A 10 mm exhaust hose in a purge cabinet has to blow across an open gap into the extract tube, and this part holds the hose's union in line with that tube. Taking the rear panel's inner face and the tube's axis as datum, the tube is 40 mm in diameter and reaches 45 mm in; the union has an M18 thread and a 21 mm hexagon, its shoulder must sit 87 mm in, and its nose points back at the tube and ends 12 mm nearer to the panel, which makes the gap 30 mm. The panel is 1.5 mm stainless 304, a pressure switch stands out from the tube on the right as seen from the door, the deck lies 59 mm above the axis, and the only loads are the 45 g union and a hand pushing the hose in. Cabinet air must reach the gap freely; 40 a year, indoors.

The union needs one firm plate, and the gap needs open sides, so a single leg carries the plate. The bracket is a Z of 2 mm stainless 304, laser-cut, folded twice, passivated and welded to the panel of the same steel.

The plate's face towards the panel is 87 mm in, where the union's shoulder bears. Its hole is 18.5 mm for the M18 thread. At 36 mm wide, the plate leaves 8.75 mm beside the hole, enough for the hexagon and its nut to seat on.

The leg stands to the left of the tube, away from the pressure switch. Its inner face is 28 mm from the axis and so 8 mm clear of the tube. Air can enter the gap from the other three sides.

The 22 mm foot turns away from the tube, which keeps its welds accessible.

The part in FreeCAD (millimetres):

```python
"""Vent bracket. Holds the exhaust's end on the extract tube's axis; the origin is on that axis, at the rear panel's inner face.
+Z points into the cabinet, and +X to the left as seen from the door."""

import FreeCAD as App
import Part
from FreeCAD import Vector

HOSE_GRIP = 12
UNION_D = 18
COLLAR_IN = 45
AIR_GAP = 30
VENT_BRACKET_XS, VENT_BRACKET_W, VENT_BRACKET_H, VENT_BRACKET_T = (-18, 28, 50), 36, COLLAR_IN + AIR_GAP + HOSE_GRIP, 2


def edges_at(shape, points):
    """Edges whose centres are at the points."""
    return [e for e in shape.Edges if any(e.CenterOfMass.distanceToPoint(p) < 0.001 for p in points)]


nose, leg, toe = VENT_BRACKET_XS
w, h, t = VENT_BRACKET_W, VENT_BRACKET_H, VENT_BRACKET_T

section = [
    (nose, h), (leg, h), (leg, 0), (toe, 0),
    (toe, t), (leg + t, t), (leg + t, h + t), (nose, h + t),
]
points = [Vector(x, -w / 2, z) for x, z in section]
bracket = Part.Face(Part.makePolygon(points + points[:1])).extrude(Vector(0, w, 0))

# Bends, with an inside radius of the sheet's thickness
outer = [Vector(leg + t, 0, h + t), Vector(leg, 0, 0)]
inner = [Vector(leg, 0, h), Vector(leg + t, 0, t)]
bracket = bracket.makeFillet(2 * t, edges_at(bracket, outer))
bracket = bracket.makeFillet(t, edges_at(bracket, inner))

bracket = bracket.cut(Part.makeCylinder((UNION_D + 0.5) / 2, t, Vector(0, 0, h)))

result = bracket
Part.show(result)
```
